Behind a robot's elbow a cable bundle turns from the outside of a gear case into its hollow main shaft. This part covers the bend.

1. Datum: the gear case's flat rear face and the shaft's axis.
2. The face has four M6 threads on a 198 mm circle: at the top, the bottom and both sides.
3. The bundle is 23 mm thick. It arrives along the case from one upper side, midway between two threads.
4. Its middle swings back to 56 mm behind the face, then enters the shaft on its axis. It needs some room to move there, as the shaft twists it by up to 300° each way.
5. The cables are laid first; this part must then go on over them and come off without unplugging anything.
6. It must survive a knock from a passing load, and add little weight at the elbow.
7. It needn't hold oil or pressure.
8. Quantity: 3,000 a year.

Cables that are already in place rule out a closed hole, so the way in is a slot that opens toward the joint face. It is up to 54 mm wide in the wall, reaches 72 mm back from the face and cuts through the flange, and the cap passes over the bundle.

The cap is a round dish, 80 mm deep. The bundle's back lies 67.5 mm behind the face and the inner floor 75, so 7.5 mm remain for movement. A slot only 61 mm deep would end 6.5 mm short of that back, press the cables forward and rub them as they twist. At 72 mm it leaves the bundle 4.5 mm, and its edges in the wall are rounded to 2 mm inside and out, as sharp ones would cut into the cables. Through the flange, and up to 15 mm behind the face, the slot is 67 mm wide. The edges there stay square, but stand at least 15 mm off the bundle.

I choose gravity die casting in A356. At 3,000 a year the die is worth its cost, and a 5 mm wall takes knocks while staying light. The sides taper from 182 to 176 mm outside, and more inside, so the casting leaves the die without a loose core.

The flange is 216 mm across and 8 mm thick, with four 6.6 mm holes. Only its joint face is milled. The outside is painted.

The part in build123d (millimetres):

```python
"""Cable cap. The shaft's axis is the x axis and z is up; the gear case's rear face lies at x = -320, and the cap stands behind it, toward -x."""

import math
from typing import NamedTuple
from build123d import *

X, Y, Z = Vector(1, 0, 0), Vector(0, 1, 0), Vector(0, 0, 1)
DRAFT = 1.5
LEAD_IN = 0.5
PITCH = {3: 0.5, 4: 0.7, 5: 0.8, 6: 1, 8: 1.25, 10: 1.5, 12: 1.75, 16: 2, 20: 1.5, 24: 3, 13.157: 1.337, 20.955: 1.814}
CLEARANCE = {3: 3.4, 4: 4.5, 5: 5.5, 6: 6.6, 8: 9, 10: 11, 12: 13.5, 16: 17.5}  # ISO 273, medium
COUNTERBORE = {5: 10, 6: 11, 8: 15, 10: 18, 12: 20}
WASHER = {8: (8.4, 13, 1.5), 12: (13, 19, 1.5), 16: (17, 25, 3)}  # hardened: bore, outside, thickness


def polar(r, angle, centre=(0, 0)):
    return centre[0] + r * math.cos(math.radians(angle)), centre[1] + r * math.sin(math.radians(angle))


def ring(pcd, count, start=0, centre=(0, 0)):
    return [polar(pcd / 2, start + 360 * k / count, centre) for k in range(count)]


def at_x(x, spots=((0, 0),)):
    return [Vector(x, y, z) for y, z in spots]


def on(point, out=Z, x_dir=None):
    """The place of a piece whose z points along out."""
    return Location(Plane(point, x_dir or (Y if abs(out.X) > 0.9 else X - out * out.X), out))


def moved(place, point):
    return (place * Pos(point)).position


def aimed(place, way):
    return moved(place, way) - place.position


def tangents(circles, inset=0):
    """The straight stretches of a band laid anticlockwise round circles (u, v, r); a negative r is a hollow."""
    rims = [(Vector(u, v), r - inset) for u, v, r in circles]
    legs = []
    for (a, ra), (b, rb) in zip(rims, rims[1:] + rims[:1]):
        normal = (b - a).normalized().rotate(Axis.Z, -math.degrees(math.acos((ra - rb) / (b - a).length)))
        legs.append((a + normal * ra, b + normal * rb))
    return legs


def outline(circles, inset=0):
    """The sketch inside that band: lines and tangent arcs."""
    legs, edges = tangents(circles, inset), []
    for (start, end), (onward, _) in zip(legs, legs[1:] + legs[:1]):
        edges += [Edge.make_line(start, end), Edge.make_tangent_arc(end, end - start, onward)]
    return Face(Wire(edges))


class Holes(NamedTuple):
    """Like holes: mouths, the way out of them, diameter and depth."""
    spots: list
    out: Vector
    d: float
    depth: float
    kind: str = "drill"  # drill, tap or ream
    blind: bool = False
    point: float = 0.182  # the length of the drill's point, in diameters

    @property
    def drill(self):
        return {"tap": round(self.d - PITCH.get(self.d, 0), 1), "ream": round(self.d - 0.2, 1)}.get(self.kind, self.d)

    @property
    def drilled(self):
        return self.depth + self.blind * {"tap": 3 * PITCH.get(self.d, 0), "ream": 0.6}.get(self.kind, 0)

    @property
    def from_behind(self):
        return self._replace(spots=[p - self.out * self.depth for p in self.spots], out=-self.out)

    def placed(self, place):
        return self._replace(spots=[moved(place, p) for p in self.spots], out=aimed(place, self.out))

    @property
    def threads(self):
        return [{"male": False, "d": self.d, "pitch": PITCH[self.d], "from": p, "to": p - self.out * self.depth} for p in self.spots]


class Seats(NamedTuple):
    """Like bores with a flat floor: the floors' centres, the way out, diameter, depth and the chamfer at the mouth."""
    spots: list
    out: Vector
    d: float
    depth: float
    lead: float = LEAD_IN


class Bolts(NamedTuple):
    """A set of cap screws: spots on the tapped face, the way to the heads, size and the thickness clamped."""
    spots: list
    out: Vector
    d: int
    length: int
    grip: float
    washers: bool = False

    @property
    def under_head(self):
        return self.grip + (WASHER[self.d][2] if self.washers else 0)

    def lifted(self, height):
        return [p + self.out * height for p in self.spots]

    placed = Holes.placed

    def tapped(self, through=0):
        return Holes(self.spots, self.out, self.d, through or math.ceil(self.length - self.under_head + 2 * PITCH[self.d]), "tap", not through)

    def clear(self, top=None, bottom=0):
        return Holes(self.lifted(top or self.grip), self.out, CLEARANCE[self.d], (top or self.grip) - bottom)

    def sunk(self, depth):
        return Seats(self.lifted(self.grip), self.out, COUNTERBORE[self.d], depth, 0)


LID_BACK = -320
CAP_D, CAP_END = 216, -400
CAP_GATE = 135  # the harness enters the cap from this direction
GATE_END, GATE_EDGE = LID_BACK - 72, 2  # the slot's end, 4.5 behind the harness, and the radius of its edges in the wall
CAP_BOLTS = Bolts(at_x(LID_BACK, ring(CAP_D - 18, 4)), -X, 6, 20, 8)


def broken(profile):
    """(radius, height) points of a turned profile (diameter, height, chamfer)."""
    points = [Vector(p[0] / 2, p[1]) for p in profile]
    out = []
    for k, (point, given) in enumerate(zip(points, profile)):
        cut = given[2] if len(given) > 2 else 0
        out += [point + (points[(k + way) % len(points)] - point).normalized() * cut for way in (-1, 1)] if cut else [point]
    return [(p.X, p.Y) for p in out]


def spin(sketch, axis, mode):
    radial = on(axis.position, axis.direction).x_axis.direction
    revolve(Plane(axis.position, radial, radial.cross(axis.direction)) * sketch, axis, mode=mode)


def turned(profile, axis=Axis.Z, mode=Mode.ADD):
    """Revolves (diameter, height, chamfer) points."""
    spin(Face(Wire.make_polygon(broken(profile))), axis, mode)


def domed(profile, axis=Axis.Z, mode=Mode.ADD):
    """Revolves (diameter, height, corner radius) points."""
    sketch = Face(Wire.make_polygon([(p[0] / 2, p[1]) for p in profile]))
    for d, height, radius in (p for p in profile if len(p) > 2):
        sketch = sketch.fillet_2d(radius, [sketch.vertices().sort_by_distance((d / 2, height))[0]])
    spin(sketch, axis, mode)


def pad(plane, circles, depth, edge=0, inset=0, mode=Mode.ADD, draft=DRAFT):
    """Extrudes an outline with draft and rounds its far edge."""
    near = plane * outline(circles, inset)
    far = plane.offset(depth) * outline(circles, inset + abs(depth) * math.tan(math.radians(draft)))
    solid = Solid.make_loft([near.outer_wire(), far.outer_wire()], True) if draft else Solid.extrude(near, plane.z_dir * depth)
    if edge:
        solid = solid.fillet(edge, solid.faces().sort_by(Axis(plane.origin, plane.z_dir * depth))[-1].edges())
    add(solid, mode=mode)


def drill(*groups):
    """Cuts holes; a blind one ends in the drill's point, and a reamed one has a lead-in."""
    cutters = []
    for holes in groups:
        mouth = [(holes.d + 2 * LEAD_IN, 0), (holes.d, -LEAD_IN)] if holes.kind == "ream" else [(holes.d, 0)]
        full = holes.drilled if holes.kind == "ream" else holes.depth
        end = [(holes.drill, -full), (holes.drill, -holes.drilled), (0, -holes.drilled - holes.point * holes.drill)] if holes.blind else [(0, -full)]
        with BuildPart() as cutter:
            turned(list(dict.fromkeys([(0, 0), *mouth, (holes.d, -full), *end])))
        cutters += [on(spot, holes.out) * cutter.part for spot in holes.spots]
    add(cutters, mode=Mode.SUBTRACT)


def cable_cap_skin(stock=0):
    with BuildPart() as skin:
        domed([(0, LID_BACK + stock), (CAP_D, LID_BACK + stock), (CAP_D - 1, LID_BACK - CAP_BOLTS.grip, 2), (CAP_D - 34, LID_BACK - CAP_BOLTS.grip, 2),
               (CAP_D - 40, CAP_END, 16), (0, CAP_END)], Axis.X)
    return skin.part


def cable_cap_room():
    with BuildPart() as room:
        domed([(0, LID_BACK + 5), (CAP_D - 43, LID_BACK + 5), (CAP_D - 50, CAP_END + 5, 11), (0, CAP_END + 5)], Axis.X)
        pad(Plane.YZ.offset(LID_BACK + 5), [(*polar(r, CAP_GATE), 28) for r in (60, 110)], GATE_END - LID_BACK - 5, 14, draft=3)
        pad(Plane.YZ.offset(LID_BACK + 5), [(*polar(r, CAP_GATE), 34) for r in (60, 110)], -20)  # wider through the flange, whose edges stay square
    return room.part


with BuildPart() as cap:
    add(cable_cap_skin())
    add(cable_cap_room(), mode=Mode.SUBTRACT)
    # The two edges at the slot's end, inside and outside; each round runs on along the slot's sides as far as the wider gap
    fillet(cap.edges().sort_by_distance((GATE_END, *polar(83, CAP_GATE)))[:2], GATE_EDGE)
    drill(CAP_BOLTS.clear())

result = cap.part
```
